Six heaters in a getter pump are wired in series, and this part carries 7.5 A from one to the next. M2 nuts on screws 14.5 mm apart hold it up against two ceramic bushes of 6 mm diameter. Each heater ends in a 0.6 mm tantalum wire that lies flat against the underside; its tip is 3.3 mm beyond the screw, 0.4 mm off the line of the two screws, and it arrives at 30° to that line. The wire is to be welded there, so that no current depends on the nuts. An earthed shield edge lies 4.3 mm to one side of that line at mid-length, and at least 1 mm of gap must remain. It works in ultra-high vacuum, is baked at 450 °C, and 1,000 are used each year.

A flat strap joins two points at one height, and it can be laser-cut from 1 mm sheet without a bend. I take nickel in its low-carbon grade, Nickel 201: it welds to tantalum wire, bears the bake and conducts far better than stainless steel. The ordinary grade, Nickel 200, would turn brittle in long service over 315 °C.

The strap is 5 mm wide. That stays within the 6 mm bushes and leaves 1.8 mm to the shield. The weakest section, beside a 2.4 mm screw hole, is 2.6 mm², so 7.5 A gives 2.9 A/mm².

Both ends run on past the screws as round ears, reaching 5.5 mm from the hole's centre. The wire's tip then lies well under the ear with about 2 mm of overlap to weld, clear of the nut. The ears' width also covers the wire's 30° approach. The strap is symmetrical, so it cannot be fitted the wrong way round.

The part in CadQuery (millimetres):

```python
"""Link."""

import math
import cadquery as cq

SCREWS = {2: (0.4, 2.4, 3.8, 4.6, 1.9), 2.5: (0.45, 2.9, 4.7, 5.6, 2.8), 3: (0.5, 3.4, 5.5, 6.4, 3.1)}
ROD_M = 2
STACKS = 6
STACK_R = 31
TERMINAL_Y = 9.5
LINK_W = 5
LINK_T = 1
LINK_EAR = 3


def on_stack(k, x, y):
    """The point x, y of heater k (x outward from its centre), measured from the pump's axis."""
    a = math.radians(360 / STACKS * k)
    x += STACK_R
    return x * math.cos(a) - y * math.sin(a), x * math.sin(a) + y * math.cos(a)


TERMINALS = [(0, TERMINAL_Y), (0, -TERMINAL_Y)]
M2_HOLE = SCREWS[ROD_M][1]
LINKS = [(on_stack(k, *TERMINALS[0]), on_stack(k + 1, *TERMINALS[1])) for k in range(STACKS) if k != 1]

length = math.dist(*LINKS[0])
link = (
    cq.Workplane("XY")
    .pushPoints([(length / 2, 0)])
    .slot2D(length + 2 * LINK_EAR + LINK_W, LINK_W)
    .pushPoints([(0, 0), (length, 0)])
    .circle(M2_HOLE / 2)
    .extrude(LINK_T)
)

result = link
```
